If the limit switch of a lift fails, this part must halt the carriage at the top of its travel. Datum: the column's centre line and its flat front face.

- A lug on the carriage comes up from below, from 46 to 76 mm left of the centre line. It covers 10 to 45 mm from the column's face.
- The lug must meet a flat face square to the travel.
- Passing on the left: a runner block, whose edge is 85 mm from the centre line. On the right: a pinion, whose teeth come to 38 mm.
- The carriage's back passes 45 mm from the column's face.
- The column's wall is steel, 15 mm thick, reached only from the front.
- Load: 10 kN upward, the drive's peak, at 0.1 m/s. 40 a year.

Only 47 mm are free between runner block and pinion, so a 40 mm wide bar fits with 3 to 4 mm at each side. I saw it from S235 flat bar, 100 mm long and 35 mm high. It overlaps the lug by 25 mm and stays 10 mm clear of the carriage's back. Over 30 × 25 mm, 10 kN presses with 13 MPa.

Two M10 screws go into threads in the column's wall, 50 mm apart along the travel. Even if friction did nothing, each would take 5 kN in shear. The push acts about 22 mm off the wall and tries to tilt the bar; its length keeps the pull in the lower screw near 3 kN.

The blow comes on top. Carriage, boom, arm and counterweight, by my estimate 500 kg, bring 2.5 J at 0.1 m/s. If stop, lug and column together give 0.1 mm under 10 kN, the force peaks near 35 kN: 46 MPa on the face, 17 kN of shear in each screw and 10 kN of pull in the lower one. A screw of class 12.9 in this wall takes about 35 kN of shear before screw or wall yields, so the stop holds.

The counterbores are 10 mm deep, so the heads end flush and the carriage passes over them. Holes and counterbores come from the mill, and the bar is painted.

CAD program (CadQuery, mm):

```python
"""Upper stop. The origin lies on the column's front face, 62 mm left of its centre line and midway between the screws; x points right, y up along the travel, z away from the column."""

import cadquery as cq

CLEAR = {2.5: 2.9, 3: 3.4, 4: 4.5, 5: 5.5, 6: 6.6, 8: 9, 10: 11, 12: 13.5, 16: 17.5}  # ISO 273 clearance holes
CAP_HEAD = {2.5: 4.5, 3: 5.5, 4: 7, 5: 8.5, 6: 10, 8: 13, 10: 16, 12: 18, 16: 24}  # ISO 4762 head diameters
STOP = (40, 65, 100)
STOP_FOOT = 25

UPPER_STOP_HOLES = [(0, -25), (0, 25)]

stop = (
    cq.Workplane("XY")
    .box(STOP[0], STOP[2], 35, centered=(True, True, False))
    .faces(">Z")
    .workplane(origin=(0, 0, 35))
    .pushPoints(UPPER_STOP_HOLES)
    .cboreHole(CLEAR[10], CAP_HEAD[10] + 1.2, 35 - STOP_FOOT)
)

result = stop
```
